- Covers one live terminal at a top corner of a current transformer. The fitter must see the connection through it.
- Datum: the pivot axis at the housing's mid-plane; x outward, y up, z toward either face.
- Pivot: a 2 mm pin along z. The housing leaves a slot 16.6 mm wide for the hinge. Each face also has a pocket round the pivot, open at the top, for parts that swing: x ±5.5, down to y -5.5 and in to z ±14.
- Housing: top at y 3.5, side at x 20, faces at z ±15.8 round the terminal. Outside x 17.5 the top is lowered, and is nowhere above y 2.5.
- Wires up to 6 mm² enter both faces at x 13, y -10.7, and leave downward.
- A pip on each face at x 8.5, y -6.7 reaches z ±16.4, to hold the cover shut.
- It swings up at least 90° for wiring and shuts over connected wires.
- No 12 mm finger may reach the terminal.
- A sealing line must pass through its top.
- Flame rating V0; 12,000 a year.

Seeing the connection calls for a clear plastic, so this is V0 polycarbonate from a polished mould.

A 1.4 mm lid covers the top, and a hood with 1.2 mm walls runs down each face to y -16.5. The hoods are open below for the wires. They reach z ±27, which leaves 10 mm between housing and hood, too little for a 12 mm finger.

As the cover swings, each hood's inner wall would strike a connected wire. I cut that wall away below y -8.5. Above the cut, the hood's edge is at z 16.1, so it springs over the pip by 0.3 mm.

The knuckle is 16 mm wide with a 2.2 mm bore, so it turns freely on the pin. Two slides form its cheeks and bore, while the mould's core shapes the hoods from below. A short skirt closes the lid's outer edge, and a 6 x 1.6 mm slot passes the sealing line.

The model, in FreeCAD:

```python
"""Terminal cover. About its pivot: a slotted lid with a skirt, a wire hood down each face, a knuckle and two side fingers.

Here z is up and y runs along the pin: the brief's y and z change places.
"""

import math

import FreeCAD as App
import Part
from FreeCAD import Vector

HEIGHT = 190
HALF = 16.5
DRAFT = 0.6
PLAY = 0.3
SNUG = 0.1
TERMINAL_X = 68
PIVOT_X = 55
PIVOT_Y = 186.5
PIVOT_D = 2
HOOD_W = 13.4
HOOD_Y = 170
HOOD_SIDE = 24.5
HOOD_OUT = 27
HOOD_R = 2.5
HOOD_T = 1.2
LID_T, LID_R, LID_EDGE, KNUCKLE_W, FINGER_W, FINGER_TIP, SKIRT = 1.4, 0.8, 4, 16, 1.7, -1, 1.2
SLOT_L, SLOT_W = 6, 1.6
NOTCH_Y, NOTCH_Z = 178, 24  # each hood's inner wall is cut away where it swings over the wire
CHEEK = 3.5
LID_Z, HOOD_GAP = HEIGHT + SNUG - PIVOT_Y, HALF - PLAY


def drafted(outline, sizes, start, end):
    """Extrudes an outline from height start to end; it narrows toward end by the draft."""
    narrowing = (end - start) * math.tan(math.radians(DRAFT))
    return Part.makeLoft([outline(*sizes, start, 0), outline(*sizes, end, narrowing)], True, True)


def rect(x0, x1, y0, y1, z, narrowing):
    x0, x1, y0, y1 = x0 + narrowing, x1 - narrowing, y0 + narrowing, y1 - narrowing
    return Part.makePolygon([Vector(x0, y0, z), Vector(x1, y0, z), Vector(x1, y1, z), Vector(x0, y1, z), Vector(x0, y0, z)])


def hood_outline(inset, z, narrowing):
    """Both hoods of a cover, seen from above."""
    middle = TERMINAL_X - PIVOT_X
    w, side, out, r = HOOD_W / 2 - inset, HOOD_SIDE - inset / 2, HOOD_OUT - inset, HOOD_R - inset
    # the end arc's radius and centre, then the centre of the corner that rounds it into the side
    end_r = (w**2 + (out - side) ** 2) / (2 * (out - side))
    end_y = out - end_r
    corner_x = w - r
    corner_y = end_y + math.sqrt((end_r - r) ** 2 - corner_x**2)
    a = math.degrees(math.atan2(corner_y - end_y, corner_x))
    w, r, end_r = w - narrowing, r - narrowing, end_r - narrowing

    def arc(radius, x, y, start, end):
        return Part.makeCircle(radius, Vector(middle + x, y, z), Vector(0, 0, 1), start, end)

    return Part.Wire([
        Part.makeLine(Vector(middle + w, -corner_y, z), Vector(middle + w, corner_y, z)),
        arc(r, corner_x, corner_y, 0, a),
        arc(end_r, 0, end_y, a, 180 - a),
        arc(r, -corner_x, corner_y, 180 - a, 180),
        Part.makeLine(Vector(middle - w, corner_y, z), Vector(middle - w, -corner_y, z)),
        arc(r, -corner_x, -corner_y, 180, 180 + a),
        arc(end_r, 0, -end_y, 180 + a, 360 - a),
        arc(r, corner_x, -corner_y, 360 - a, 360),
    ])


def cover_rooms():
    """Each an outline, its sizes and its height: inside the hoods, over the frame, under the skirt, and where the wires pass."""
    middle = TERMINAL_X - PIVOT_X
    return [
        (hood_outline, (HOOD_T,), LID_Z),
        (rect, (-HOOD_OUT, middle, -HOOD_GAP, HOOD_GAP), LID_Z),
        (rect, (middle, HOOD_OUT, -HOOD_GAP, HOOD_GAP), LID_Z - SKIRT + SNUG),
        (rect, (LID_EDGE + 1, middle, -NOTCH_Z, NOTCH_Z), NOTCH_Y - PIVOT_Y),
    ]


def lid_plate(x0, x1, y0, y1):
    return Part.makeBox(x1 - x0, y1 - y0, LID_T, Vector(x0, y0, LID_Z))


top, bottom, edge = LID_Z + LID_T, HOOD_Y - PIVOT_Y, HOOD_GAP - PLAY
middle = TERMINAL_X - PIVOT_X

# hoods
cover = drafted(hood_outline, (0,), bottom, top)
cover = cover.makeFillet(LID_R, [e for e in cover.Edges if e.CenterOfMass.z > top - 0.01])
for outline, sizes, height in cover_rooms():
    cover = cover.cut(drafted(outline, sizes, bottom, height))

# lid and fingers
plates = [
    lid_plate(LID_EDGE, middle, -edge, edge),
    lid_plate(0, LID_EDGE, -KNUCKLE_W / 2, KNUCKLE_W / 2),
    lid_plate(FINGER_TIP, LID_EDGE, -edge, -edge + FINGER_W),
    lid_plate(FINGER_TIP, LID_EDGE, edge - FINGER_W, edge),
]

# knuckle
y = -KNUCKLE_W / 2
heel = math.sqrt(top**2 - CHEEK**2)
profile = Part.Wire([
    Part.Arc(Vector(-heel, y, -CHEEK), Vector(-top, y, 0), Vector(0, y, top)).toShape(),
    Part.makePolygon([Vector(0, y, top), Vector(CHEEK, y, top), Vector(CHEEK, y, -CHEEK), Vector(-heel, y, -CHEEK)]),
])
knuckle = Part.Face(profile).extrude(Vector(0, KNUCKLE_W, 0))

# room between its cheeks
y = -KNUCKLE_W / 2 + LID_T
d = LID_Z * math.sqrt(0.5)
profile = Part.Wire([
    Part.Arc(Vector(-LID_Z, y, 0), Vector(-d, y, d), Vector(0, y, LID_Z)).toShape(),
    Part.makePolygon([
        Vector(0, y, LID_Z), Vector(top, y, LID_Z), Vector(top, y, -top),
        Vector(-top, y, -top), Vector(-top, y, 0), Vector(-LID_Z, y, 0),
    ]),
])
knuckle = knuckle.cut(Part.Face(profile).extrude(Vector(0, KNUCKLE_W - 2 * LID_T, 0)))
knuckle = knuckle.cut(Part.makeCylinder(PIVOT_D / 2 + SNUG, KNUCKLE_W, Vector(0, -KNUCKLE_W / 2, 0), Vector(0, 1, 0)))

cover = cover.multiFuse(plates + [knuckle]).removeSplitter()
slot = Part.makeBox(SLOT_L, SLOT_W, LID_T, Vector(middle - SLOT_L / 2, -SLOT_W / 2, LID_Z))
result = cover.cut(slot)
Part.show(result)
```
